- Flat reinforcement moulded inside the rubber diaphragms of a vacuum pump. It carries the air pressure so that the rubber only seals and flexes.
- The same piece should serve three working diaphragms and one stabilising diaphragm: 8,000 a year.
- All radii are from the diaphragm's axis.
- Both kinds have a clamped outer bead from 32.5 to 33.7 mm radius. The mould's wall at 33.7 mm can centre the ply.
- Working diaphragm: closed centre above a steel disc of 16 mm radius; free web from 16 to 30 mm, which tapers from about 5 mm thick at the disc to 1.6 mm at 20.5 mm.
- Stabilising diaphragm: 2 mm thick, with a central hole of 6.2 mm radius whose edge must be rubber.
- Load: 0.1 N/mm² on the web, with a 5 mm stroke at 2,700 rpm.

One ring has to suit two diaphragms, and the one with a hole sets the bore. At 13.4 mm across, the ply leaves 0.5 mm of rubber round the 12.4 mm hole. In the working diaphragm the same bore lies over the steel disc, where no reinforcement is needed, and the fabric still overlaps the disc by 9.3 mm.

The outside is 67.4 mm. It reaches the mould's wall, which centres it, and the clamped bead then holds the fabric as well as the rubber.

I choose polyamide fabric, 0.2 mm thick. It takes only an eighth of the 1.6 mm web, so rubber remains on both faces and the web stays supple. The thick rubber beside the disc hardly bends, so I count only the 9.5 mm of web from 20.5 to 30 mm. Half the stroke lengthens that to √(9.5² + 2.5²) = 9.82 mm, or 3.4%, and polyamide, which breaks at 15% or more, can follow that. Its life under repeated flexing is still to be tested.

A flat ring with two round edges needs only a steel-rule die, which is cheap at 8,000 a year.

CAD program (build123d, mm):

```python
"""Diaphragm ply. Polyamide fabric that carries the pressure, in the middle of every diaphragm; the mould centres it by its rim."""

from build123d import *

bead_r = (32.5, 33.7)
ply_t = 0.2


def turned(profile):
    """Revolves points (radius, height); a third number rounds that corner."""
    with BuildPart() as part:
        with BuildSketch(Plane.XZ) as sketch:
            Polygon(*[point[:2] for point in profile], align=None)
            for r, z, rounding in [point for point in profile if len(point) > 2]:
                fillet(sketch.vertices().sort_by_distance((r, z))[0], rounding)
        revolve(axis=Axis.Z)
    return part.part


ply_bore = 13.4
ply_d = 2 * bead_r[1]
bore = ply_bore
outside = ply_d
thickness = ply_t
z = -ply_t / 2

result = turned([(bore / 2, z), (outside / 2, z), (outside / 2, z + thickness), (bore / 2, z + thickness)])
```
